The vacuum blower of a cleaning robot stands on a ledge inside a plastic can, and this part goes between them to keep vibration out of the can and stop the blower from turning. All sizes are from the blower's axis. The ledge is a flat ring from 50 to 69 mm radius, and the part is glued to it. The blower's fan housing, 65 mm in radius, rests from above; its motor, 88 mm in diameter with two flats 76 mm apart, hangs down through the middle. The blower weighs 1.5 kg, runs at 18,000 rpm and reacts with up to 0.25 N·m. A foam seal, 100 mm across with a 56 mm hole, is squeezed from 10 to 7 mm on top of the blower and presses it down. Warm exhaust air flows past. One goes into each of 2,000 robots a year.

Key and soft support can be had from one flat piece if its rubber is soft enough, as the last point shows. Cellular EPDM bears warm air and ageing well, and a steel-rule die cuts it from sheet at little tool cost.

- The disc is 132 mm across. It reaches 1 mm past the fan housing's rim and stays 3 mm inside the can's wall.
- It is 4 mm thick, so plastic and metal never touch.
- The hole is 76 × 88 mm with 20 mm corners. Its straight sides fit the motor's flats and keep it from creeping round. They needn't bear the 0.25 N·m alone: blower and foam seal press on the disc with some 180 N, and at a friction coefficient of 0.3 that holds about 3 N·m. The glue keeps the round disc itself from turning: at 58 mm radius it bears only about 4 N.
- The corners reach 50 mm from the axis, just to the ledge's inner edge. Between them, up to 12 mm of rubber reaches inward past the ledge to the motor's flats.
- The blower's 15 N is spread over the ring between 50 and 65 mm radius, about 5,400 mm². That is only 0.003 MPa. The foam seal has about the same area, and a soft foam so squeezed adds some 0.03 MPa. Solid EPDM has a modulus of about 3 MPa, but a ring 15 mm wide and 4 mm thick, gripped between flat faces, can hardly bulge and acts like some 13 MPa. So it would settle by only 0.25%, or 0.01 mm.
- So stiff a seat wouldn't keep the vibration out. Its stiffness would be 13 MPa × 5,400 mm² / 4 mm, about 17,500 N/mm, on which 1.5 kg resonates at about 540 Hz; the blower runs at 300 Hz, so all its vibration would get through, strengthened by over 40%. So the disc is cut from cellular EPDM with a modulus of about 0.3 MPa. Its cells give way, so it needs no room to bulge. The resonance then falls to about 80 Hz, and only about a tenth of the vibration at 300 Hz gets through. Under the 0.033 MPa of blower and seal the disc settles by 11%, or 0.4 mm. The can's designer is therefore asked to lay the ledge 0.4 mm higher, which keeps the foam seal squeezed to 7 mm.

The part in build123d (millimetres):

```python
"""Blower seat. Its hole keys the motor's flats, and its cellular EPDM keeps vibration out of the can."""

from build123d import *

CUT = Mode.SUBTRACT
SIDES = (1, -1)
BLOWER_FLATS = 76
SEAT_SIZE = (132, 88, 4)


def outline(corners):
    """A face from corners (u, v) or (u, v, radius)."""
    with BuildSketch() as sketch:
        with BuildLine():
            Polyline([corner[:2] for corner in corners], close=True)
        make_face()
        for u, v, *radius in corners:
            if radius:
                fillet(sketch.vertices().sort_by_distance((u, v, 0))[0], radius[0])
    face = sketch.face()
    return face if face.normal_at().Z > 0 else -face


def grid(at, dx, dy):
    return [(at[0] + i * dx, at[1] + j * dy) for i in (SIDES if dx else [0]) for j in (SIDES if dy else [0])]


def seat_hole():
    return [(x, y, 20) for x, y in (grid((0, 0), BLOWER_FLATS / 2, SEAT_SIZE[1] / 2)[k] for k in (0, 2, 3, 1))]


outer, _, t = SEAT_SIZE
with BuildPart() as seat:
    with BuildSketch():
        Circle(outer / 2)
        add(outline(seat_hole()), mode=CUT)
    extrude(amount=t)

result = seat.part
```
